The tail of our robotic mower rides on one free-swivelling wheel, 75 mm across and 34 mm wide, its tread crowned to 68.2 mm across at the edges, with a 30 mm hub bored for an 8 mm axle. Design what carries it.

Take heights from the lawn. The swivel runs in two plain bushes for an 8 mm stem; their outer faces lie at 96.8 and 121.2 mm. When someone lifts the tail, the stem has to drop 5 mm, so that a magnet screwed to its top by an M5 stud leaves a sensor. With the wheel on the ground the weight rests on the lower bush. The wheel's centre plane passes through the swivel axis, and its axle is 37.5 mm high.

The cutter's blades come within 62 mm of the swivel axis, the shield over them within 60 mm, and the wheel swings all round. A drop puts 80 N on the wheel. Always wet, never greased. 40,000 a year.

A fork would need a stem, two legs and an axle joined together. One 8 mm bar of 304 stainless, bent three times, is all of these, and it can't rust in the bushes.

I set the wheel 19 mm behind the stem. It then sweeps 19 + 37.5 = 56.5 mm and keeps 5.5 mm from the blades and 3.5 mm from their shield. The tread's edges reach less, √((19 + 34.1)² + 17²) = 55.8 mm, thanks to the crown. The leg passes 27 mm to the side, which leaves 6 mm beside the wheel.

Two 3 mm cross holes take spring pins. The upper pin carries the weight on the lower bush through a washer; the other keeps the wheel on, and the last bend holds it on the leg's side. The upper hole is the weakest section: 80 × 19 / 22 mm³ = 69 MPa, against about 210 MPa yield.

The stem ends at 126.2 mm, 5 mm above the upper bush, so the magnet's washer stops the drop there. The end is tapped M5, 9 mm deep.

The part in CadQuery (millimetres):

```python
"""Caster rod."""

import math
import cadquery as cq

TRAIL = 19
CASTER_D = 75
CASTER_HUB = 30
ROD_D, ROD_BEND, CASTER_DROP = 8, 11, 5
SOCKET_Z = 120
PIN_D, WASHER_T, BUSH_FLANGE = 3, 1.6, 1.2
CARRIER_STUD = (5, 8)
ROD_TAP = (4.2, 11.5, 9)
ROD_TOP = SOCKET_Z + BUSH_FLANGE + CASTER_DROP
ROD_PATH = [(0, 0, ROD_TOP), (0, 0, 83), (27, 0, 74), (27, -TRAIL, CASTER_D / 2), (-23, -TRAIL, CASTER_D / 2)]
FLOOR_Z = 98
ROD_PINS = [(0, 0, FLOOR_Z - BUSH_FLANGE - WASHER_T - PIN_D / 2), (-CASTER_HUB / 2 - 0.2 - WASHER_T - PIN_D / 2, -TRAIL, CASTER_D / 2)]


def rod_bends():
    """For each corner of the caster rod: the way in, the way out, the bend's angle and the length that it takes from each leg."""
    ways = [(cq.Vector(b) - cq.Vector(a)).normalized() for a, b in zip(ROD_PATH, ROD_PATH[1:])]
    return [(a, b, math.degrees(a.getAngle(b)), ROD_BEND * math.tan(a.getAngle(b) / 2)) for a, b in zip(ways, ways[1:])]


path = []
at = cq.Vector(ROD_PATH[0])
for corner, (a, b, _, taken) in zip(ROD_PATH[1:], rod_bends()):
    start, end = cq.Vector(corner) - a * taken, cq.Vector(corner) + b * taken
    path += [cq.Edge.makeLine(at, start), cq.Edge.makeTangentArc(start, a, end)]
    at = end
path.append(cq.Edge.makeLine(at, cq.Vector(ROD_PATH[-1])))

rod = (
    cq.Workplane("XY", origin=ROD_PATH[0])
    .circle(ROD_D / 2)
    .sweep(cq.Wire.assembleEdges(path))
    .faces("%PLANE")
    .edges()
    .chamfer(0.5)
)
for pin in ROD_PINS:
    rod = rod.cut(cq.Workplane("XZ", origin=pin).circle(PIN_D / 2).extrude((ROD_D + 1) / 2, both=True))
rod = (
    rod.faces(">Z")
    .workplane(origin=ROD_PATH[0])
    .cboreHole(ROD_TAP[0], CARRIER_STUD[0], ROD_TAP[2], ROD_TAP[1])
)

result = rod
```
